- Left half of a drone's V-tail, detachable by hand, with a moving surface at its rear.
- Datum: joining tube's axis on the root face; x outward, y aft, z normal to the panel.
- Root section: symmetrical, chord 205, 12% thick, nose at y -62. Area at least 0.055 m².
- Carbon tube 10 x 8, reaching 195 in.
- Lock barrel, 15 across, for a stud at y +26, z +3; plug 10 x 18 at y +54; 4 mm pin at y +102, z +0.8.
- Moving surface: hinge line at y +84, from x 22 to 354, ±25°; 2 mm wire in brass bushes 3.5 x 6 at both ends and from x 188 to 194.
- Servo 35 x 30 x 10, shaft at x 99, y +28, reached from below; flush cover 64 x 57 x 1 on four M2 screws.
- Air load 31 N, centred 170 out. -10 to 40 °C.
- 60 a year.

The air load bends the root with 31 x 0.17 = 5.3 N m. The carbon tube takes that at about 90 MPa, so as far as the tube reaches, the shell only has to hold the section. Past its end the shell alone carries 13 x 0.085 = 1.1 N m, at about 1 MPa. I sinter it in PA12 with a 0.9 mm skin and four 1 mm ribs.

The tube is glued over its first 60 mm only, and a groove stops the epoxy there. Beyond it the nylon slides, because it grows some 0.4 mm more than carbon over the remaining length for 30 K.

From root to tip the chord tapers from 205 to 130 mm and the thickness from 12 to 9%, which gives 0.062 m². The middle hinge lug stands on a rib. Two more ribs tie the servo's posts to the tube's sleeve and to the cove. The hinge wire goes in from the root face, and a set screw shuts it in. Two holes in that face, 12 and 4 mm, let the powder out. They don't clear the pocket behind the hinge line at the tip: the wire's sleeve leaves it only two slits of about 0.5 mm, and some 2.5 cm³ of powder would stay. So the cove's outer end wall has two holes of its own, 4 mm at y +96 and 3 mm at y +112: air blown in at one drives the powder out at the other.

The part in build123d (millimetres):

```python
"""Left tail panel.

The brief's datum, the tube's axis on the root face, lies at x 54, y 872, z 0 here; the axes point the same ways.
"""

import math
from collections import namedtuple
from functools import cache
from build123d import *

Foil = namedtuple("Foil", "nose chord thick camber drop")  # drop: fall from nose to trailing edge
Seam = namedtuple("Seam", "stud pin plug pin_d pin_length")  # the fittings on a panel's joint face
Flap = namedtuple("Flap", "foil x0 x1 y z travel horn_x")  # a control surface and its hinge line
SKIN = 0.9  # wing and tail
RIB = 1
END_RIB = 2.5
BOND = 0.3  # on the diameter of a bonded seat
PUSH = 0.2  # on the diameter of a close sintered seat
JIG_BOND = 0.5  # across the seat of a fitting that a jig places while its epoxy cures
REAMED = 0.03  # on the diameter of a hinge bush's bore
LOOSE = 0.6  # on the diameter of what only guides
TRAILING_EDGE = 1
INSERT_LENGTH = {2: 4, 3: 4, 4: 6, 5: 10}  # brass heat-set inserts, in holes of d + 1
SPAR_BOND = 60
TAIL_ROOT = 54
TAIL_TIP = 425
TAIL_ROOT_FOIL, TAIL_TIP_FOIL = Foil(810, 205, 0.12, 0, 0), Foil(880, 130, 0.09, 0, 0)
TAIL_CAP = [(433, 884, 124), (440, 892, 113), (445, 905, 95), (449, 925, 66), (451, 945, 36)]  # station, nose, chord
TAIL_TUBE, TAIL_TUBE_Y, TAIL_TUBE_START = (10, 8, 240), 872, 9
TAIL_RIBS = (172, 242, 300, 360)
WIRE_D, WIRE_SEAT, FLAP_GAP, LUG = 2, 12, 0.8, 12
WIRE_FLOAT, KNUCKLE = 4, 8  # room at a wire's far end, for the cold; length of a surface's end bearings
HINGE_BUSH, WIRE_WAY = (3.5, WIRE_D + REAMED, 6), 3  # the wire bears only in brass bushes, which are bonded while a straight waxed wire holds them in line
WIRE_SCREW = 4
PUSHROD = 56
SERVO, SERVO_LUGS = (35, 30, 10), [(-12, -11), (-12, 26), (-42.5, 7.5)]
SERVO_ROOM = 0.5  # between a servo's case and the ribs that carry its posts
BAY, BAY_CENTRE, BAY_LEDGE, COVER_Z, COVER_THICK = (52, 45), (-21, 7.5), 6, -7, 1
STUD_REACH = 16
STUD_LAND = 1
STUD_NOSE = 6
STUD_COLLAR = (10, 3)
STUD_D = 5
STUD_LENGTH = STUD_REACH + STUD_LAND + STUD_NOSE
STUD_FLOAT, LOCK_PLAY = 0.6, 0.2  # the stud only holds the panel on: it may stand so far off its axis; the play behind its head
BARREL_D = 15
BARREL_FLAT = 6.7
BARREL_TOP = 9
BARREL_BOTTOM = -11.8
BARREL_DRAIN = 3
CATCH_FLAT = 4
BARREL_AT = STUD_REACH - LOCK_PLAY - CATCH_FLAT
PIN_FLOAT = 1
SHOE_WALL = 1.3
SHOE_DEPTH = 6
SHOE_R = 3
PLUG_FLOAT = 0.4
ROOT_PLUG, ROOT_PLUG_BODY, ROOT_PLUG_SCREWS, ROOT_PLUG_RECESS = (12.5, 53), (10.7, 41.3), 47, 4.2  # a D-sub connector for joints with power, which this panel doesn't have
TAPPING_PILOT = 1.7  # for a 2.2 screw in PA12
SERVO_PLUG = (10, 18, 10)


def blend(a, b, t):
    return Foil(*(p + (q - p) * t for p, q in zip(a, b)))


def tail_foil(x):
    return blend(TAIL_ROOT_FOIL, TAIL_TIP_FOIL, (x - TAIL_ROOT) / (TAIL_TIP - TAIL_ROOT))


def skins(foil, y):
    """Lower and upper surface of a NACA four-digit section at y, from its mean line at 30% of the chord."""
    u = max(0, (y - foil.nose) / foil.chord)
    arch = u * (0.8 - u) / 0.16 if u < 0.4 else (0.2 + u * (0.8 - u)) / 0.36
    mean = foil.camber * foil.chord * (arch - 0.9375) - foil.drop * (u - 0.3)
    half = 5 * foil.thick * foil.chord * (0.2969 * u ** 0.5 - 0.126 * u - 0.3516 * u ** 2 + 0.2843 * u ** 3 - 0.1036 * u ** 4)
    half += u * min(TRAILING_EDGE, foil.chord / 40) / 2
    return mean - half, mean + half


def middle(foil, y):
    return sum(skins(foil, y)) / 2


def thickness(foil, y):
    low, high = skins(foil, y)
    return high - low


def room_end(foil, inset):
    """Where the room inside a section runs out toward the trailing edge."""
    y = foil.nose + foil.chord
    while inset > 0 and thickness(foil, y) < 2 * inset + 1.5:
        y -= 0.5
    return y


def foil_points(foil, inset=0):
    """From the trailing edge over the back, round the nose and along the underside."""
    length = room_end(foil, inset) - foil.nose

    def point(t):
        y = foil.nose + length * (1 - math.cos(t * math.pi / 2))
        return Vector(0, y, skins(foil, y)[t < 0])

    ts = [k / 12 for k in range(-12, 13)]
    return [point(t) + Vector(1, 0, 0).cross((point(t + 1e-4) - point(t - 1e-4)).normalized()) * inset for t in ts]


def outline(points):
    return Wire([Edge.make_spline(points, parameters=list(range(len(points)))), Edge.make_line(points[-1], points[0])])


def section(foil, place, inset=0):
    return outline(foil_points(foil, inset)).moved(place)


def panel(foil_at, x0, x1, inset=0):
    """A straight tapered length of wing or tail."""
    return Solid.make_loft([section(foil_at(x), Pos(x, 0, 0), inset) for x in (x0, x1)], ruled=True)


ORIGIN, FLIP = Location(), Rot(0, 180, 0)
X, Y, Z = Vector(1, 0, 0), Vector(0, 1, 0), Vector(0, 0, 1)


def spot(x, y, z, up=Z):
    """A place whose z points along up, with its y aft (or upright, where z lies along the flight path)."""
    across = Y.cross(up)
    return Plane((x, y, z), x_dir=across if across.length > 0.1 else Z.cross(up), z_dir=up).location


def corners(size, at=ORIGIN):
    return [at * Pos(x * size[0] / 2, y * size[1] / 2, 0) for x in (-1, 1) for y in (-1, 1)]


def raised(places, by):
    return [place * Pos(0, 0, by) for place in places]


def within(frames, places):
    return [frame * place for frame in frames for place in places]


def seam(foil, x, z, stud_y, plug_y, pin_y, pin_d, pin_length, pin_raised=0):
    stud = spot(x, stud_y, z + skins(foil, stud_y)[1] - BARREL_TOP, X)
    return Seam(stud, spot(x, pin_y, z + middle(foil, pin_y) + pin_raised, X), spot(x, plug_y, z + middle(foil, plug_y), X), pin_d, pin_length)


def barrel_place(stud):
    return stud * Plane((0, 0, BARREL_AT), x_dir=Y, z_dir=-X).location


TAIL_SEAM = seam(TAIL_ROOT_FOIL, TAIL_ROOT, 0, 898, 926, 974, 4, 24, 0.8)  # the pin stands off the chord, so that a panel fits only its own side
RUDDERVATOR = Flap(tail_foil, 76, 408, 956, 0, 25, 153)
RUDDERVATOR_LUG = TAIL_RIBS[1]


def servo_place(flap):
    """The servo's shaft, in the plane of its arm; it leans with the lower skin, where its cover lies flush."""
    y, foil = flap.y - PUSHROD, flap.foil(flap.horn_x)
    front, back = (skins(foil, y + BAY_CENTRE[1] + way * (BAY[1] / 2 + BAY_LEDGE))[0] for way in (-1, 1))
    lean = math.degrees(math.atan2(back - front, BAY[1] + 2 * BAY_LEDGE))
    return Pos(flap.horn_x, y, skins(foil, y)[0] + 0.3 - COVER_Z + COVER_THICK) * Rot(lean, 0, 0)


def hinge_place(flap, turn=0):
    return Pos(0, flap.y, flap.z) * Rot(turn, 0, 0)


def panel_knuckles(flap, lug):
    """The mouths of a panel's three hinge bushes, about the hinge line."""
    return [spot(flap.x0 - FLAP_GAP, 0, 0, X), spot(lug + LUG / 2, 0, 0, X), spot(flap.x1 + FLAP_GAP, 0, 0, -X)]


SERVO_SEATS = [Pos(x, y, 1) * FLIP for x, y in SERVO_LUGS]
COVER_SEATS = corners((BAY[0] + BAY_LEDGE, BAY[1] + BAY_LEDGE), Pos(*BAY_CENTRE, COVER_Z) * FLIP)
ROOT_PLUG_SEATS = [Pos(0, way * ROOT_PLUG_SCREWS / 2, -ROOT_PLUG_RECESS) for way in (-1, 1)]
UP = (Align.CENTER, Align.CENTER, Align.MIN)
CUT = Mode.SUBTRACT


def post(places, d, z0, z1, mode=Mode.ADD):
    """A cylinder from z0 to z1 at each place."""
    with Locations(*raised(places, min(z0, z1))):
        Cylinder(d / 2, abs(z1 - z0), align=UP, mode=mode)


def pad(places, size, z0, z1, mode=Mode.ADD, radius=0):
    """A block of size[0] by size[1] from z0 to z1 at each place."""
    with BuildSketch(*(Plane(place) for place in raised(places, min(z0, z1)))) as plan:
        RectangleRounded(*size[:2], radius) if radius else Rectangle(*size[:2])
    extrude(plan.sketch, abs(z1 - z0), mode=mode)


def oblong(places, size, z0, z1, mode=Mode.ADD):
    """A slot's shape, size[0] wide and size[1] long along y, from z0 to z1 at each place."""
    with BuildSketch(*(Plane(place) for place in raised(places, min(z0, z1)))) as plan:
        SlotOverall(size[1], size[0], rotation=90)
    extrude(plan.sketch, abs(z1 - z0), mode=mode)


def socket(places, d, depth, lead=0.6):
    """A bore under each place, with a lead-in at its mouth."""
    with BuildPart() as tool:
        with BuildSketch(Plane.XZ):
            Polygon((0, 1), (0, -depth), (d / 2, -depth), (d / 2, -lead), (d / 2 + lead + 0.2, 0.2), (d / 2 + lead + 0.2, 1), align=None)
        revolve(axis=Axis.Z)
    add([tool.part.moved(place) for place in places], mode=CUT)


def insert_holes(places, d):
    post(places, d + 1, 0.5, -INSERT_LENGTH[d] - 1.5, CUT)


def window(foil, y0, y1):
    """A lightening hole in a rib, from y0 to y1."""
    y = (y0 + y1) / 2
    with Locations((y, middle(foil, y))):
        Ellipse((y1 - y0) / 2, min(0.3 * thickness(foil, y), 0.45 * (y1 - y0)), mode=CUT)


def ribs(foil_at, spans, windows, rise=lambda x: 0):
    """Ribs across the room inside a panel."""
    webs = []
    for x in spans:
        foil = foil_at(x)
        with BuildSketch(Plane.YZ.offset(x - RIB / 2).shift_origin((x - RIB / 2, 0, rise(x)))) as web:
            with Locations((foil.nose + foil.chord / 2, 0)):
                Rectangle(foil.chord + 20, 80)
            for y0, y1 in windows(foil):
                window(foil, y0, y1)
        webs += web.sketch.faces()
    extrude(webs, RIB, mode=CUT)


def shoe_size(d, grow=0):
    return d + 2 * SHOE_WALL + grow, d + 2 * (PIN_FLOAT + SHOE_WALL) + grow


def seam_bosses(fittings, outboard, frames=(ORIGIN,), power=False):
    """Solid seats behind a joint face, taken out of the room."""
    way = FLIP if outboard else ORIGIN
    studs, pins, plugs = (within(frames, [place * way]) for place in fittings[:3])
    pad(plugs, [side + 5 for side in ROOT_PLUG] if power else (SERVO_PLUG[0] + 4, SERVO_PLUG[1] + 4), 1, -SERVO_PLUG[2] - 2, CUT)
    if outboard:
        post(pins, fittings.pin_d + 4, 1, -pin_depth(fittings) - 2, CUT)
        post(studs, STUD_COLLAR[0] + 4, 1, -STUD_LENGTH - 2.5, CUT)
        post(within(frames, [barrel_place(fittings.stud)]), BARREL_D + 4, -50, 30, CUT)
    else:
        pad(pins, shoe_size(fittings.pin_d, 4), 1, -SHOE_DEPTH - 2, CUT, SHOE_R + 2)
        post(studs, STUD_COLLAR[0] + 4, 1, -INSERT_LENGTH[STUD_D] - 3, CUT)


def barrel_plan(play=0):
    """The flat faces the joint, and turns the barrel's cross bore toward the stud."""
    with BuildSketch() as plan:
        Circle((BARREL_D + play) / 2)
        with Locations((0, BARREL_FLAT + play / 2)):
            Rectangle(BARREL_D, BARREL_D, align=(Align.CENTER, Align.MIN), mode=CUT)
    return plan.sketch


def pin_depth(fittings):
    return fittings.pin_length / 2 + 2


def seam_holes(fittings, outboard, frames=(ORIGIN,), power=False):
    """The seats of a joint face's stud or barrel, shoe or pin, and plug.

    Shoe, pin, barrel and servo plug are bonded on a master jig of the mating face, which takes its place from the tube: any panel fits any aircraft.
    """
    way = FLIP if outboard else ORIGIN
    studs, pins, plugs = (within(frames, [place * way]) for place in fittings[:3])
    if power:
        pad(plugs, [side + 2 * PLUG_FLOAT + 0.4 for side in ROOT_PLUG], 1, -ROOT_PLUG_RECESS, CUT, 1)
        pad(plugs, [side + 2 * PLUG_FLOAT + PUSH for side in ROOT_PLUG_BODY], 0, -SERVO_PLUG[2] - 3, CUT, 2)
        post(within(plugs, ROOT_PLUG_SEATS), TAPPING_PILOT, 1, -SERVO_PLUG[2], CUT)
    else:
        pad(plugs, (SERVO_PLUG[0] + JIG_BOND, SERVO_PLUG[1] + JIG_BOND), 1, -SERVO_PLUG[2], CUT)
        pad(plugs, (SERVO_PLUG[0] - 2, SERVO_PLUG[1] - 3), 0, -SERVO_PLUG[2] - 3, CUT, 1)
    if outboard:
        barrels = within(frames, [barrel_place(fittings.stud)])
        socket(pins, fittings.pin_d + JIG_BOND, fittings.pin_length / 2)
        socket(studs, STUD_COLLAR[0] + 2 * STUD_FLOAT + PUSH, STUD_LENGTH + 1)
        for place in raised(barrels, BARREL_BOTTOM):
            extrude(place * barrel_plan(JIG_BOND), 30, mode=CUT)
        post(barrels, BARREL_DRAIN + 1, 0, -50, CUT)
    else:
        pad(pins, shoe_size(fittings.pin_d, JIG_BOND), 1, -SHOE_DEPTH, CUT, SHOE_R + JIG_BOND / 2)
        oblong(pins, shoe_size(fittings.pin_d, -SHOE_WALL), 0, -pin_depth(fittings), CUT)
        insert_holes(studs, STUD_D)


def nose_radius(flap, x):
    return thickness(flap.foil(x), flap.y) / 2


def cove(flap, grow=0):
    """The cut-out in a panel in which a control surface turns."""
    wires = []
    for x in (flap.x0 - FLAP_GAP - 2 * grow, flap.x1 + FLAP_GAP + 2 * grow):
        r = nose_radius(flap, x) + FLAP_GAP
        lip, r = -0.6 * r - grow, r + grow
        z = math.sqrt(r * r - lip * lip)
        back = Wire.make_polygon([(x, lip, -z), (x, lip, -30), (x, 120, -30), (x, 120, 30), (x, lip, 30), (x, lip, z)], close=False)
        wires.append(Wire([*back.edges(), Edge.make_three_point_arc((x, lip, z), (x, -r, 0), (x, lip, -z))]))
    return Solid.make_loft(wires, ruled=True).moved(hinge_place(flap))


def on_hinge(flap):
    return [hinge_place(flap) * spot(0, 0, 0, X)]


def wire_end(flap, root):
    """Where a hinge wire's hole meets the joint face."""
    return hinge_place(flap) * spot(root, 0, 0, -X)


def wire_boss(flap, root):
    """The seat of the screw that shuts a hinge wire in, taken out of the room."""
    post([wire_end(flap, root)], WIRE_SCREW + 5, 1, -KNUCKLE - 3, CUT)


def hinge_lug(flap, x):
    """The middle hinge, which stands out of the cove."""
    with BuildSketch(Plane.YZ.offset(x - LUG / 2)) as side:
        with Locations((flap.y, flap.z)):
            Circle(3.5)
            Rectangle(nose_radius(flap, x) + FLAP_GAP + 0.4, 5, align=(Align.MAX, Align.CENTER))
    extrude(side.sketch, LUG)


def wire_way(flap, root, end, guides):
    """A hinge wire's way from the joint face outward: the seat of its head, then a wide hole with a lead-in at each guide."""
    post(on_hinge(flap), WIRE_D + LOOSE, root, end, CUT)
    post(on_hinge(flap), WIRE_WAY, root + KNUCKLE + 2, end, CUT)
    insert_holes([wire_end(flap, root)], WIRE_SCREW)
    socket([wire_end(flap, x) for x in guides], WIRE_WAY, 2, 0.8)


def bush_seats(mouths):
    socket(mouths, HINGE_BUSH[0] + BOND, HINGE_BUSH[2], 0.3)


def servo_frame(flap, spar_y):
    """The ledge and bosses of a servo's bay, taken out of the room. Two ribs tie the servo's posts to the spar and the cove, and arch over its case."""
    at = servo_place(flap)
    with BuildPart() as frame:
        pad([Pos(flap.horn_x + x, (spar_y + flap.y) / 2) for x in sorted({x for x, _ in SERVO_LUGS})], (RIB, flap.y - spar_y), -30, 30)
        pad([at * Pos(*BAY_CENTRE)], BAY, -30, SERVO_SEATS[0].position.Z, CUT)
        pad([at * Pos(*BAY_CENTRE)], (BAY[0], SERVO[1] + 2 * SERVO_ROOM), 0, SERVO[2] / 2 + SERVO_ROOM, CUT)
        pad([at * Pos(*BAY_CENTRE)], [side + 2 * BAY_LEDGE + 3 for side in BAY], -20, COVER_Z + 1.5, radius=4)
        post(within([at], COVER_SEATS), 6.5, 0, -7)
        post(within([at], SERVO_SEATS), 6.5, 0, -30)
    add(frame.part, mode=CUT)


def servo_bay(flap):
    at = servo_place(flap)
    pad([at * Pos(*BAY_CENTRE)], [side + 2 * BAY_LEDGE + 0.6 for side in BAY], -20, COVER_Z, CUT, 3.3)
    pad([at * Pos(*BAY_CENTRE)], BAY, -20, COVER_Z + 2, CUT, 3)
    insert_holes(within([at], COVER_SEATS + SERVO_SEATS), 2)


def vents(foil, at, windows):
    """Holes in an end rib, through which the powder leaves."""
    with BuildSketch(Plane(at * Plane.YZ.location)) as holes:
        for y, d in windows:
            with Locations((y, middle(foil, y))):
                Circle(d / 2)
    extrude(holes.sketch, END_RIB + 1, both=True, mode=CUT)


def glue_stop(root, d, wall=0):
    """A groove in a tube's sleeve, at which the epoxy ends."""
    post([root], d + 2 + 2 * wall, wall - SPAR_BOND, -SPAR_BOND - 4 - wall, CUT)


def joined(*solids):
    """Lofts that meet end to end, as one solid."""
    faces = [face for solid in solids for face in solid.faces()]
    return Solid(Shell([a for a in faces if not any(a is not b and (a.center() - b.center()).length < 0.01 for b in faces)]))


@cache
def make_left_tail_panel():
    sleeve, reach = [spot(TAIL_ROOT, TAIL_TUBE_Y, 0, -X)], TAIL_TUBE_START + TAIL_TUBE[2] - TAIL_ROOT + 2
    cap = Solid.make_loft([section(TAIL_TIP_FOIL._replace(nose=nose, chord=chord), Pos(x, 0, 0))
                           for x, nose, chord in [(TAIL_TIP, *TAIL_TIP_FOIL[:2]), *TAIL_CAP]])
    with BuildPart() as room:
        add(panel(tail_foil, TAIL_ROOT + END_RIB, TAIL_TIP - 1, SKIN))
        add(cove(RUDDERVATOR, SKIN), mode=CUT)
        ribs(tail_foil, TAIL_RIBS, lambda foil: [(TAIL_TUBE_Y + 14, RUDDERVATOR.y - 16)] + [(foil.nose + 8, TAIL_TUBE_Y - 10)] * (foil.nose < 845))
        post(sleeve, TAIL_TUBE[0] + BOND + 2, 0, -reach - 2, CUT)
        pad([Pos(TAIL_ROOT + reach / 2, TAIL_TUBE_Y, 0)], (reach, RIB), -20, 20, CUT)  # shear web
        glue_stop(sleeve[0], TAIL_TUBE[0], RIB)
        seam_bosses(TAIL_SEAM, True)
        servo_frame(RUDDERVATOR, TAIL_TUBE_Y)
        post(on_hinge(RUDDERVATOR), 7, TAIL_ROOT, TAIL_TIP, CUT)
        wire_boss(RUDDERVATOR, TAIL_ROOT)
    with BuildPart() as fin:
        add(joined(panel(tail_foil, TAIL_ROOT, TAIL_TIP), cap))
        add(room.part, mode=CUT)
        add(cove(RUDDERVATOR), mode=CUT)
        socket(sleeve, TAIL_TUBE[0] + BOND, reach)
        post(sleeve, 6, -reach + 1, -reach - 3, CUT)
        glue_stop(sleeve[0], TAIL_TUBE[0])
        hinge_lug(RUDDERVATOR, RUDDERVATOR_LUG)
        wire_way(RUDDERVATOR, TAIL_ROOT, RUDDERVATOR.x1 + FLAP_GAP + WIRE_SEAT + WIRE_FLOAT, [RUDDERVATOR_LUG - LUG / 2])
        bush_seats(within([hinge_place(RUDDERVATOR)], panel_knuckles(RUDDERVATOR, RUDDERVATOR_LUG)))
        seam_holes(TAIL_SEAM, True)
        servo_bay(RUDDERVATOR)
        vents(TAIL_ROOT_FOIL, Pos(TAIL_ROOT, 0, 0), [(845, 12), (986, 4)])
        vents(TAIL_TIP_FOIL, Pos(RUDDERVATOR.x1 + FLAP_GAP, 0, 0), [(968, 4), (984, 3)])  # in the cove's outer end wall, for the pocket behind the wire's sleeve
    return fin.part


result = make_left_tail_panel()
```
